A small quadcopter holds its height by a pressure sensor on its circuit board, and gusts from the propellers upset the reading. The sensor is 2.0 × 2.5 mm and just under 1 mm tall. An open-cell foam pad 1.5 mm thick will be stuck over it, cut to whatever outline this part has. This part goes between board and pad: it surrounds the sensor, keeps draughts from creeping in at the sides and carries the pad without touching the sensor's lid. The board's edge is 2.9 mm from the sensor's centre, on one of the sensor's long sides. It is placed by hand at the bench, 60,000 times a year.

A soft frame follows the board's surface and seals without pressing on anything, so this is a ring of self-adhesive foam, die-cut from strip and stuck straight down. It is 1.0 mm thick, just taller than the sensor, so the pad rests on the frame and not on the lid.

The window is 2.3 × 2.8 mm, which leaves 0.15 on every side for placing by hand. The outline is 4.6 mm square. That gives 1.15 mm of foam along two sides and 0.9 along the others to stick and seal, and stays 0.6 inside the board's edge. The outer corners are rounded by 0.8.

The model, in CadQuery:

```python
"""Barometer seal."""

import cadquery as cq

FOAM_W = 4.6
FOAM_CORNER = 0.8
SEAL_T, SEAL_WINDOW = 1.0, (2.3, 2.8)


def foam_pad(width, length, thickness):
    return (
        cq.Workplane("XY")
        .rect(width, length)
        .extrude(thickness)
        .edges("|Z")
        .fillet(FOAM_CORNER)
    )


seal = foam_pad(FOAM_W, FOAM_W, SEAL_T).cut(
    cq.Workplane("XY").rect(*SEAL_WINDOW).extrude(SEAL_T)
)

result = seal
```
